- Covers a drone's batteries and electronics.
- Datum: the aircraft's centre, at the height of the arms' axes; x along one pair of arms.
- Decks inside: twelve-sided, 346 mm from the centre at the sides and 360 mm at the arms, from 29.5 mm below the datum to 30.5 above.
- Six 45 mm arm tubes leave at 60° steps, each in a 51 mm sleeve from 372 to 468 mm out. The canopy must lift off over them.
- Six posts have M4 threads 353 mm from the centre and 21 mm below the datum, in faces leaning 3° inward. Two are mid-side at ±y; the other four are 60 mm off mid-side, toward the x arms.
- Batteries reach 174 mm up.
- A flush hatch, 414 mm in x by 612 mm in y with cut corners, lifts off for them.
- A separate rim, taped under the opening's edge, carries the hatch on a foam seal and catches the rain that enters the gap.
- A toggle latch at each y end needs a flat seat and two M3 screws 24 mm apart.
- Height limit: 340 mm above the datum.
- Rain and rotor wash; 100 a year.

At 100 a year, a shell this large suits vacuum forming over a single-sided tool. The shell's surface is about 1.8 times its plan, so it takes 4.5 mm ABS sheet, which thins to the 2.5 mm drawn, on average.

The walls follow the decks' twelve sides and lean in 3°, which releases the shell from its tool and matches the posts' faces. Corners are rounded to 32 mm at the foot, narrowing to between 24 and 27 mm at the roof, and the roof's edge to 14 mm, so the sheet does not thin sharply there. The roof rises to 240 mm, clear of the batteries, and slopes to all sides to shed rain.

Arched notches 56 mm wide, open at the bottom, let the canopy drop over the arms' sleeves with 2.5 mm to spare each side. The post holes are 5.5 mm for M4 screws, which allows for the sheet's tolerance.

The hatch opening leaves a 1 mm gap all round. At each end a recess 3.5 mm deep gives the latch a flat seat on the curved roof. Openings are routed and holes drilled in a jig after forming.

CAD program (CadQuery, mm):

```python
"""Canopy."""

from math import acos, atan2, cos, radians, sin, tan
import cadquery as cq

ARM_COUNT = 6
ARM_PITCH = 60
CLEAR = {2.5: 2.9, 3: 3.4, 4: 4.5, 5: 5.5, 6: 6.6}
LOWER_T = 1.5
DECK_GAP = 56
DECK_UNDER = -DECK_GAP / 2 - LOWER_T
POST_SCREW_Z = -21
POST_SIDES = [(30, -60), (90, 0), (150, 60), (210, -60), (270, 0), (330, 60)]  # bearing of the side, place along it
CANOPY_FLAT, CANOPY_CORNER, CANOPY_DRAFT, CANOPY_T, CANOPY_EDGE_R, CANOPY_CORNER_R = 356, 390, 3, 2.5, 14, 32
ROOF_AXIS_Z, ROOF_ROWS, ROOF_BLEND = -373, [(150, 613), (250, 518), (420, 419)], (20, 60)
HATCH = (414, 612)
HATCH_CORNER = (52, 72)
HATCH_RS = (40, 130)
HATCH_GAP = 1
ARM_NOTCH_W = 56
RECESS_ANGLE, RECESS_DEPTH, RECESS_W, RECESS_YS, RECESS_R, RECESS_SLOPE = 30, 3.5, 42, (-52, 39), 6, 40  # a flat seat for each latch; y up the slope
LATCH_Y = -25
LATCH_SCREW_X = 12
SIGNS = (1, -1)


def outline(plane, *corners):
    """A closed wire on a workplane through corners (x, y) or (x, y, radius)."""
    points = [cq.Vector(c[0], c[1]) for c in corners]
    runs = []
    for k, corner in enumerate(corners):
        here = points[k]
        if len(corner) == 2:
            runs.append((here, None, here))
            continue
        a, b = (points[k - 1] - here).normalized(), (points[(k + 1) % len(points)] - here).normalized()
        half = acos(a.dot(b)) / 2
        reach = corner[2] / tan(half)
        runs.append((here + a * reach, here + (a + b).normalized() * (corner[2] / sin(half) - corner[2]), here + b * reach))
    last = runs[-1][2]
    path = plane.moveTo(last.x, last.y)
    for start, middle, end in runs:
        if (start - last).Length > 1e-6:
            path = path.lineTo(start.x, start.y)
        if middle is not None:
            path = path.threePointArc((middle.x, middle.y), (end.x, end.y))
        last = end
    return path.close()


def both_sides(plane, *corners):
    """A closed wire through the corners of a right half, and their mirror images."""
    return outline(plane, *corners, *[(-c[0], *c[1:]) for c in corners[::-1]])


def twelve_sides(plane, flat, corner, r):
    """A hexagon, flat from its centre, with its corners cut off at corner."""
    half = (flat / cos(radians(30)) - corner) * tan(radians(60))
    corners = []
    for k in range(ARM_COUNT):
        c, s = cos(radians(ARM_PITCH * k)), sin(radians(ARM_PITCH * k))
        corners += [(corner * c - y * s, corner * s + y * c, r) for y in (-half, half)]
    return outline(plane, *corners)


def wall_at(z, inset):
    """How far the canopy's side wall stands from the centre at height z, inset under its skin."""
    return CANOPY_FLAT - (z - DECK_UNDER) * tan(radians(CANOPY_DRAFT)) - inset / cos(radians(CANOPY_DRAFT))


WALL_NORMAL = (cos(radians(CANOPY_DRAFT)), 0, sin(radians(CANOPY_DRAFT)))


def on_recess(end, inset=0):
    """A workplane on the floor of a latch's recess: z out of the skin, y up the slope. end is 1 at the -y end and -1 at the +y end."""
    place = (
        cq.Location((0, 0, 0), (0, 0, 1), 90 - 90 * end)
        * cq.Location((0, 0, ROOF_AXIS_Z), (1, 0, 0), RECESS_ANGLE)
        * cq.Location((0, 0, ROOF_ROWS[0][1] - RECESS_DEPTH - inset))
    )
    return cq.Workplane(cq.Plane(place))


def recess_floor(plane, grown):
    low, high = RECESS_YS
    return both_sides(plane, (RECESS_W / 2 + grown, low - grown), (RECESS_W / 2 + grown, high + grown, RECESS_R + grown))


def canopy_body(inset):
    """The canopy as a solid, inset under its skin."""
    (x0, r0), (x1, r1), (x2, r2) = ROOF_ROWS
    steep, shallow = atan2(r0 - r1, x1 - x0), atan2(r1 - r2, x2 - x1)
    mean, lift = (steep + shallow) / 2, inset / cos((steep - shallow) / 2)
    roof = both_sides(
        cq.Workplane("XY", origin=(0, 0, ROOF_AXIS_Z)),
        (x2, 0),
        (x2, r2 - inset / cos(shallow)),
        (x1 - lift * sin(mean), r1 - lift * cos(mean), ROOF_BLEND[1] + inset),
        (x0 - inset * tan(steep / 2), r0 - inset, ROOF_BLEND[0] - inset),
    ).revolve(180, (0, 0, 0), (1, 0, 0))
    shift = wall_at(DECK_UNDER, inset) - CANOPY_FLAT
    body = (
        twelve_sides(
            cq.Workplane("XY", origin=(0, 0, DECK_UNDER)),
            CANOPY_FLAT + shift, CANOPY_CORNER + shift, CANOPY_CORNER_R + shift,
        )
        .extrude(r0 + ROOF_AXIS_Z - DECK_UNDER + 10, taper=CANOPY_DRAFT)
        .intersect(roof)
    )
    body = (
        body.faces().filter(lambda f: abs(f.normalAt().z) < 0.1)
        .edges().filter(lambda e: e.BoundingBox().zmin > 0)
        .fillet(CANOPY_EDGE_R - inset)
    )
    grown = inset * tan(radians(RECESS_SLOPE / 2))
    height = 2 * RECESS_DEPTH
    for end in SIGNS:
        floor = recess_floor(on_recess(end, inset), grown)
        recess = recess_floor(floor.workplane(offset=height), grown + height / tan(radians(RECESS_SLOPE))).loft(ruled=True)
        body = body.cut(recess)
    return body


def hatch_plan(grown):
    x, y, slant = HATCH[0] / 2 + grown, HATCH[1] / 2 + grown, atan2(HATCH_CORNER[1], HATCH_CORNER[0])
    end = HATCH[0] / 2 - HATCH_CORNER[0] + grown * tan(slant / 2)
    side = HATCH[1] / 2 - HATCH_CORNER[1] + grown * tan(radians(45) - slant / 2)
    small, large = (r + grown for r in HATCH_RS)
    return both_sides(cq.Workplane("XY"), (end, -y, small), (x, -side, large), (x, side, large), (end, y, small))


canopy = canopy_body(0).cut(canopy_body(CANOPY_T))
canopy = canopy.cut(hatch_plan(HATCH_GAP).extrude(300))

notch = (
    cq.Workplane("YZ", origin=(CANOPY_CORNER - 20, 0, 0))
    .moveTo(ARM_NOTCH_W / 2, -ARM_NOTCH_W)
    .lineTo(ARM_NOTCH_W / 2, 0)
    .threePointArc((0, ARM_NOTCH_W / 2), (-ARM_NOTCH_W / 2, 0))
    .lineTo(-ARM_NOTCH_W / 2, -ARM_NOTCH_W)
    .close()
    .extrude(30)
)
for k in range(ARM_COUNT):
    canopy = canopy.cut(notch.rotate((0, 0, 0), (0, 0, 1), ARM_PITCH * k))

for bearing, along in POST_SIDES:
    post_face = cq.Plane(origin=(wall_at(POST_SCREW_Z, CANOPY_T), along, POST_SCREW_Z), xDir=(0, 1, 0), normal=WALL_NORMAL)
    screw = cq.Workplane(post_face).workplane(offset=-1).circle(CLEAR[5] / 2).extrude(6)
    canopy = canopy.cut(screw.rotate((0, 0, 0), (0, 0, 1), bearing))

for end in SIGNS:
    screws = on_recess(end, 5).pushPoints([(s * LATCH_SCREW_X, LATCH_Y) for s in SIGNS]).circle(CLEAR[3] / 2).extrude(10)
    canopy = canopy.cut(screws)

result = canopy
```
